This part stays in the socket of a forearm prosthesis and receives the wrist cartridge from the front. Z is 0 at the hand's turning seam, positive towards the hand.

- Socket: 45 mm outside, rear edge at z -66.3; M2 screws at z -63.8, at 70, 190 and 310 degrees.
- Cartridge: lands of 39.46 mm at z -7.5 to -18 and -32.5 to -41; a wider flange starts at z -7.5.
- Collar: 45 mm outside, 42 mm bore, rear edge at z -17.5. Four M3 screws at z -12.6, from 0 degrees every 90, pass through into the cartridge.
- Rear cover: 38.3 mm, with a 1.5 mm O-ring on a 36.1 mm seat at z -58.2 to -60.2.
- Two 1.4 mm leads, at 45 and 225 degrees, cross inward between z -14 and -18.5, into grooves along the cartridge, 2.2 mm wide with their floor 18.1 mm from the axis.
- Load: 223 N sideways, 54 mm ahead of the seam.
- Sweat outside; low mass; 600 a year.

Every fit here is round and on one axis, so I turn the sleeve from 6061 tube and anodise it against sweat.

The cartridge needs support only at its two lands. I bore 39.5 mm there and relieve the bore behind each to 43 mm, which leaves a 1 mm wall and saves mass. Each relief ends in a 45 degree slope, so the cartridge's edges do not catch on the way in.

The seal bore is 38.5 mm. It squeezes the O-ring from 1.5 to 1.2 mm, a fifth. On its seat the ring measures 39.1 mm, so it slides freely through the 39.5 mm lands and meets resistance only at the end, on a 1.5 mm lead-in.

In front, a 41.96 mm spigot enters the collar and stops at z -7.7, 0.2 mm short of the cartridge's flange. Two slots 2.2 mm wide, open in front, run back into the first relief at z -19 to let the leads cross. Slots that ended under the collar, at z -17.3, would be 1.2 mm short of where the leads' path ends, and would press about 0.5 mm into their insulation. Behind the collar the slots run on inside the wall, up to 21 mm from the axis, and the 1.5 mm left outside them keeps sweat out there. It can still enter further forward, where the leads come in through the collar. A cutter can't reach that stretch from outside, so both slots are cut like keyways, by a slotting tool that enters from the front and runs out in the relief. The screw holes are 3.1 mm, clear of the M3 thread.

The part in CadQuery (millimetres):

```python
"""Wrist sleeve."""

from math import cos, radians, sin
import cadquery as cq


def polar(radius, angle, centre=(0, 0)):
    return centre[0] + radius * cos(radians(angle)), centre[1] + radius * sin(radians(angle))


WRIST_D = 45
COLLAR_BORE = 42
COLLAR_END, SLEEVE_END = -17.5, -66.3
COLLAR_SCREW_Z = -12.6
COLLAR_SCREW_ANGLES = (0, 90, 180, 270)
SLOT_ANGLES = (45, 225)
SLOT_W = 2.2
SLEEVE_BORE, SLEEVE_FRONT, SPIGOT_SLOT_END, SLEEVE_RELIEF_D, SLEEVE_RELIEFS = 39.5, -7.7, -19.5, 43, ((-19, -35.5), (-41, -56.2))
SEAL_BORE = 38.5
SEAL_LEAD_IN = 1.5
ANCHOR_Z, ANCHOR_ANGLES = -63.8, (70, 190, 310)
RUNNING = 0.04


def turned(*section):
    """Revolves a section of (radius, z) corners about Z."""
    return cq.Workplane("XZ").polyline(section).close().revolve(360, (0, 0, 0), (0, 1, 0))


def drill(plane, diameter, depth):
    """A hole that goes down from a plane."""
    return cq.Workplane(plane).circle(diameter / 2).extrude(-depth)


def radial(radius, angle, z):
    """The plane that touches a cylinder about Z and looks outward."""
    return cq.Plane(origin=(*polar(radius, angle), z), xDir=(0, 0, 1), normal=(*polar(1, angle), 0))


def sleeve_bore():
    """The corners of the sleeve's bore from front to rear; it bears on the cartridge's two lands and on the seal, and each relief ends in a lead-in."""
    bore, relief = SLEEVE_BORE / 2, SLEEVE_RELIEF_D / 2
    reliefs = [corner for start, end in SLEEVE_RELIEFS for corner in ((bore, start), (relief, start), (relief, end + relief - bore), (bore, end))]
    return [(bore + 0.4, SLEEVE_FRONT), (bore, SLEEVE_FRONT - 0.4), *reliefs, (SEAL_BORE / 2, reliefs[-1][1] - SEAL_LEAD_IN), (SEAL_BORE / 2, SLEEVE_END + 0.3)]


r, spigot = WRIST_D / 2, (COLLAR_BORE - RUNNING) / 2
sleeve = turned(*sleeve_bore(), (SEAL_BORE / 2 + 0.3, SLEEVE_END), (r - 0.4, SLEEVE_END), (r, SLEEVE_END + 0.4), (r, COLLAR_END - 0.25), (r - 0.25, COLLAR_END),
                (spigot, COLLAR_END), (spigot, SLEEVE_FRONT - 0.3), (spigot - 0.3, SLEEVE_FRONT))
for angle in SLOT_ANGLES:  # for the brush leads; behind the collar the slots run on inside the wall, into the first relief
    slot = (
        cq.Workplane(radial(COLLAR_BORE / 2, angle, SLEEVE_FRONT))
        .slot2D(2 * (SLEEVE_FRONT - SPIGOT_SLOT_END) + SLOT_W, SLOT_W)
        .extrude(-3)
    )
    sleeve = sleeve.cut(slot)
for angle in COLLAR_SCREW_ANGLES:
    sleeve = sleeve.cut(drill(radial(r, angle, COLLAR_SCREW_Z), 3.1, 3))
for angle in ANCHOR_ANGLES:
    sleeve = sleeve.cut(drill(radial(r, angle, ANCHOR_Z), 2, 4))

result = sleeve
```
